- Hangs a robot's lifting carriage on its two hoist chains.
- Datum: the flat back of the carriage's steel plate, on its vertical centre line.
- The chains end in upright M12 anchor bolts, 23.7 mm behind the plate and 30 mm to either side of the centre line. Each has a nut above and below.
- In an emergency stop the chains carry 4.9 kN together. If one breaks, the other takes it all.
- The mast's face is 54 mm behind the plate, and the carriage runs up and down along it.
- Switch flags on the mast, 16 mm wide, are centred 62 mm to either side and stand 15 mm out from it.
- One per robot, 300 a year.

The lug is a flat shelf, laser-cut from 20 mm S235 and welded by its long edge to the carriage. The pull acts 23.7 mm from that weld: 4,900 × 23.7 = 116 N·m. Over a section 98 mm wide and 20 mm thick this is 18 MPa while both chains pull. If one breaks, the whole pull sits 30 mm off centre. Counting only the 49 mm of shelf on that side gives 36 MPa, against a yield of 225 MPa for S235 of this thickness, so the shelf can hold the carriage by one chain.

The neighbours set the outline. The flags begin 54 mm from the centre line, so the shelf ends at 49 mm and passes them with 5 mm to spare. It reaches 48 mm back, which leaves 6 mm to the mast and 24 mm of metal behind the anchors' centres. The rear corners are rounded to 10 mm.

Two 13 mm holes take the M12 anchors with a little play. The threads and nuts stay on the bolts, where chain tension is set.

The model, in build123d:

```python
"""Chain lug."""

import math
from collections import namedtuple
from build123d import *

MAST_X = 400
FACE_X = MAST_X / 2
Guide = namedtuple("Guide", "w h pitch screw bore sink length block_w block_l block_h across along thread")
LIFT_GUIDE = Guide(34, 29, 80, 8, 14, 12, 2120, 100, 112, 48, 82, 62, 10)  # HGR35 with HGW35CC
PAD_T = 10
HEAD_X = 115
CHAIN_PITCH = 19.05
SPROCKET_TEETH = 38
CHAIN_Y = 30
SPROCKET_R = CHAIN_PITCH / 2 / math.sin(math.pi / SPROCKET_TEETH)
CARRIAGE_X = FACE_X + PAD_T + LIFT_GUIDE.block_h
LAND_DEPTH = 4
CARRIAGE_BACK = CARRIAGE_X - LAND_DEPTH
CHAIN_LUG_T = 20
LIFT_SWITCHES = (-62, 62)
FLAG_W = 16
FLAG_WAY = [LIFT_SWITCHES[1] + s * (FLAG_W / 2 + 5) for s in (-1, 1)]  # what the carriage leaves free for the flags
Z = (0, 0, 1)


def holes(d, places):
    with Locations(*places):
        Hole(d / 2)


def outline(corners):
    """A face in XY from (x, y) or (x, y, radius) corners."""
    edges, ends = [], []
    for a, b, c in zip(corners[-1:] + corners[:-1], corners, corners[1:] + corners[:1]):
        p, u, v = Vector(*b[:2]), (Vector(*a[:2]) - Vector(*b[:2])).normalized(), (Vector(*c[:2]) - Vector(*b[:2])).normalized()
        if len(b) == 2:
            ends.append((p, p))
            continue
        half = math.radians(u.get_angle(v)) / 2
        ends.append((p + u * (b[2] / math.tan(half)), p + v * (b[2] / math.tan(half))))
        edges.append(Edge.make_three_point_arc(ends[-1][0], p + (u + v).normalized() * (b[2] / math.sin(half) - b[2]), ends[-1][1]))
    edges += [Edge.make_line(a[1], b[0]) for a, b in zip(ends, ends[1:] + ends[:1]) if (a[1] - b[0]).length > 1e-6]
    face = Face(Wire(edges))
    return face if face.normal_at().Z > 0 else -face


def plate(corners, t):
    extrude(outline(corners), t, dir=Z)


w = FLAG_WAY[0]
with BuildPart() as lug:
    plate([(0, -w), (0, w), (-48, w, 10), (-48, -w, 10)], CHAIN_LUG_T)
    holes(13, [(HEAD_X + SPROCKET_R - CARRIAGE_BACK, s * CHAIN_Y) for s in (-1, 1)])

result = lug.part
```
